Behind the mirror of a 421 × 662 mm cabinet door, a removable cover must hold glass and foam in a 335 × 576 mm recess and lie flat on the frame; the mirror may need replacing at home. From the door's centre, the frame has pilots for 3.5 mm screws at (±185, ±120) and (±130, ±305.5), hinge cups 35 mm across at (−189, ±230) with flanges 64 mm tall that reach in to −173, and a 4 mm knob screw at (185, 0), tightened from inside. A catch plate goes on at x = 130, at the top or the bottom, and is pulled with 20 N; a stop touches the lowest 9 mm of the door, and shelves begin 19 mm behind it. We need 8,000 a year.

The cover only presses soft foam and takes 20 N at the catch, so 3 mm plywood is enough. At 391 × 632 mm it overlaps the recess by 28 mm except at the hinges, reaches every screw, and stays 15 mm inside the door's edge, clear of the stop.

Two notches, 25 mm deep and 70 mm tall, open to the hinge edge. They clear the cups by 1 mm and the flanges by 3 mm at each end, so the cover lifts off with the hinges still in the door. Only its eight countersunk screws, the catch plate and the knob screw come out.

The knob screw passes through a 4.5 mm hole, and the cover spreads its pull on the stile. The outline and holes are the same above and below the middle, so one cover fits doors of either hand. It is drilled, countersunk and routed from sheet, with 6 mm radii in the notches for the cutter.

CAD program (FreeCAD, mm):

```python
"""Backer."""

import FreeCAD as App
import Part
from FreeCAD import Vector


def row(number, pitch):
    return [pitch * (k - (number - 1) / 2) for k in range(number)]


DOOR_W = 421
DOOR_H = 662
FRAME = 51
STILE_X, RAIL_Y = (DOOR_W - FRAME) / 2, (DOOR_H - FRAME) / 2
KNOB_THREAD = 4
BACKER_T = 3
BACKER_INSET = 15
BACKER_PITCH = 240
CUP_D = 35
CUP_EDGE = 21.5
HINGE_LEVELS = row(2, 460)
STRIKE_X = 130
FITTING_D, FITTING_LENGTH = 3.5, 16
SCREW_PLAY = 0.25
CORNER_R = 6
SIDES = (-1, 1)

HINGES = [(CUP_EDGE - DOOR_W / 2, y) for y in HINGE_LEVELS]
STILE_SCREWS = [(s * STILE_X, y) for s in SIDES for y in row(2, BACKER_PITCH)]
RAIL_SCREWS = [(s * STRIKE_X, y) for y in (-RAIL_Y, RAIL_Y) for s in SIDES]
BACKER_SCREWS = STILE_SCREWS + RAIL_SCREWS


def plate(width, height, x=0, y=0):
    corner = Vector(x - width / 2, y - height / 2, 0)
    return Part.makeBox(width, height, BACKER_T, corner)


hinge_notches = []
for x, y in HINGES:
    notch = plate(CUP_D + 2, 2 * CUP_D, x, y)
    uprights = [e for e in notch.Edges if e.BoundBox.ZLength > BACKER_T / 2]
    hinge_notches.append(notch.makeFillet(CORNER_R, uprights))

screw_top = BACKER_T + SCREW_PLAY
head_r = FITTING_D + SCREW_PLAY
holes = []
for x, y in BACKER_SCREWS:
    holes.append(
        Part.makeCylinder(
            FITTING_D / 2 + SCREW_PLAY,
            FITTING_LENGTH,
            Vector(x, y, screw_top - FITTING_LENGTH),
        )
    )
    # 90 degree countersink, as deep as its radius
    holes.append(Part.makeCone(0, head_r, head_r, Vector(x, y, screw_top - head_r)))
holes.append(
    Part.makeCylinder(KNOB_THREAD / 2 + SCREW_PLAY, BACKER_T, Vector(STILE_X, 0, 0))
)

backer = plate(DOOR_W - 2 * BACKER_INSET, DOOR_H - 2 * BACKER_INSET)
for tool in hinge_notches + holes:
    backer = backer.cut(tool)

result = backer.removeSplitter()
Part.show(result)
```
